This part joins the roll reducer of a robot's forearm to the forearm tube. Datum: the reducer's output face, "forward" toward the tube.

- Output: 115 across for 8 behind its face, with a centring boss 75 × 6, sixteen M5 threads on a 100 circle, and a 5 mm dowel at radius 50, midway between two threads and standing 6 proud. The fixed housing, 142 across, begins 19 behind the face; the heads of its screws, on a 132 circle, stand 5 out of it toward the collar.
- A cable sleeve's flange, 70 × 3, lies on the boss.
- Tube flange: 142 across, spigot 86 × 4, eight M6 screws and one 5 mm dowel on a 128 circle. One screw is in line with the output's dowel; the flange's dowel lies 67.5° anticlockwise from there, seen from the tube, on the gauge pin's side. An O-ring 113 × 2.5 lies in the flange's face, in a groove from 112.2 to 118.8 across. The tube's length can be adapted.
- Zero gauge: a 6 mm pin enters the rim from the side, parallel to the line from the axis to the output's dowel, 10 off that line and 5 behind the face.
- Worst load: 390 N m bending, 213 N m torque.
- Hose water must not reach the output's screws.
- 300 a year.

Two bolt circles have to pass each other: 100 mm to the reducer and 128 mm to the tube. One ring can hold both, because the inner screws sink into it before the tube covers them.

The floor between the two joints is 12 mm thick. Counterbores 5.5 mm deep leave 6.5 mm under the M5 heads. Bending loads the worst M5 with 4 × 390 / (16 × 0.1) = 975 N and the worst M6 with about 1.5 kN, both light. The M6 threads are 17 mm long, which suits aluminium.

A skirt reaches 10 mm back over the output, 9 mm short of the fixed housing and 4 mm short of its screws' heads. An O-ring groove in it seals on the output's rim, and the gauge hole enters it from outside. In front, the tube flange's O-ring seals on the plain face between the counterbores and the M6 threads. The boss alone centres the collar; the dowel runs in a radial slot and only sets the angle.

Everything but the holes and the slot is round, so it is turned from hollow 6061 bar.

CAD program (CadQuery, mm):

```python
"""Forearm collar. z = 0 is the rear end of the skirt; the reducer's output face lies at z = 10, +z points to the tube and +x to the output's dowel."""

import math
import cadquery as cq

LEAD_IN = 0.5
PILOT_PLAY = 0.04
GROOVE = {2: (2.7, 1.5)}  # width and depth for an O-ring's cord: 20 to 25% squeeze, under 80% full
TAP_DRILL = {6: 5}
CLEAR = {5: 5.5}
SINK_D = {5: 10}
SMALL_DOWEL = (5, 12)
DOWEL_ROOM = 1  # in its slot, toward the pilot and away from it
ZERO_PIN, ZERO_DEEP = 6, 7

WAVE_OUT, WAVE_OUT_D, WAVE_BOSS, WAVE_OUT_CIRCLE = 51, 115, 75, 100
J4_SEAT = -207
FOREARM_D = 142
TUBE_CIRCLE = 128
TUBE_PILOT = 86
COLLAR_REAR, COLLAR_FRONT = -248, -270
COLLAR_ZERO_ASIDE = 10  # from the axis of the zero hole to that of the tube screw beside it


def polar(r, angle):
    return r * math.cos(math.radians(angle)), r * math.sin(math.radians(angle))


def round_body(points):
    """A half section in the plane XZ, through (radius, height), turned about Z."""
    return cq.Workplane("XZ").polyline(points).close().revolve(360, (0, 0), (0, 1))


def reamed(d, depth, above=0):
    """The tool for a blind hole that opens toward +Z at z = 0.
    above: how far the tool also clears over the opening."""
    r = d / 2
    return round_body([(0, above), (r, above), (r, -depth), (0, -depth - r * math.tan(math.radians(20)))])


J4_OUT = J4_SEAT - WAVE_OUT
COLLAR_LENGTH, COLLAR_SKIRT, SPIGOT = COLLAR_REAR - COLLAR_FRONT, COLLAR_REAR - J4_OUT, 4
J4_DOWEL, TUBE_DOWEL = (WAVE_OUT_CIRCLE / 2, 0), polar(TUBE_CIRCLE / 2, 67.5)  # clock the collar, the tube and the wrist
COLLAR_RING_AT = 6
COLLAR_GROOVE = WAVE_OUT_D + 2 * GROOVE[2][1]

outer_r = FOREARM_D / 2
skirt_r = (WAVE_OUT_D + 0.3) / 2
boss_r = WAVE_BOSS / 2
pilot_r = TUBE_PILOT / 2
pilot_floor = COLLAR_LENGTH - SPIGOT - 0.5

# Ends and inner shoulders get a lead-in
collar = round_body([
    (outer_r - LEAD_IN, 0),
    (outer_r, LEAD_IN),
    (outer_r, COLLAR_LENGTH - LEAD_IN),
    (outer_r - LEAD_IN, COLLAR_LENGTH),
    (pilot_r + LEAD_IN, COLLAR_LENGTH),
    (pilot_r, COLLAR_LENGTH - LEAD_IN),
    (pilot_r, pilot_floor),
    (boss_r + LEAD_IN, pilot_floor),
    (boss_r, pilot_floor - LEAD_IN),
    (boss_r, COLLAR_SKIRT + LEAD_IN),
    (boss_r + LEAD_IN, COLLAR_SKIRT),
    (skirt_r, COLLAR_SKIRT),
    (skirt_r, LEAD_IN),
    (skirt_r + LEAD_IN, 0),
])

# output screws and their counterbores
collar = (
    collar.faces(">Z").workplane(origin=(0, 0, 0))
    .polarArray(WAVE_OUT_CIRCLE / 2, 11.25, 360, 16)
    .cboreHole(CLEAR[5], SINK_D[5], 5.5)
)

# tube screws: M6, 17 deep, with the core drilled through
collar = (
    collar.faces(">Z").workplane(origin=(0, 0, 0))
    .polarArray(TUBE_CIRCLE / 2, 0, 360, 8)
    .cboreHole(TAP_DRILL[6], 6, 17)
)

# dowel of the tube
collar = collar.cut(reamed(SMALL_DOWEL[0], SMALL_DOWEL[1] / 2 + 1).translate((*TUBE_DOWEL, COLLAR_LENGTH)))

# slot of the dowel: it points at the centre, so that the pilot alone centres the piece and the dowel only clocks it
slot_width = SMALL_DOWEL[0] + PILOT_PLAY
collar = (
    collar.faces(">Z").workplane(origin=(0, 0, 0))
    .center(*J4_DOWEL)
    .slot2D(2 * DOWEL_ROOM + slot_width, slot_width)
    .cutBlind(-(COLLAR_LENGTH - COLLAR_SKIRT + 1))
)

# zero pin
collar = collar.cut(
    reamed(ZERO_PIN, ZERO_DEEP + 1, above=1)
    .rotate((0, 0, 0), (0, 1, 0), 90)
    .translate((FOREARM_D / 2, COLLAR_ZERO_ASIDE, COLLAR_SKIRT / 2))
)

# The groove for an O-ring that seals the output in the skirt
groove = (
    cq.Workplane("XY", origin=(0, 0, COLLAR_RING_AT - GROOVE[2][0] / 2))
    .circle(COLLAR_GROOVE / 2)
    .circle(WAVE_OUT_D / 2)
    .extrude(GROOVE[2][0])
)

result = collar.cut(groove)
```
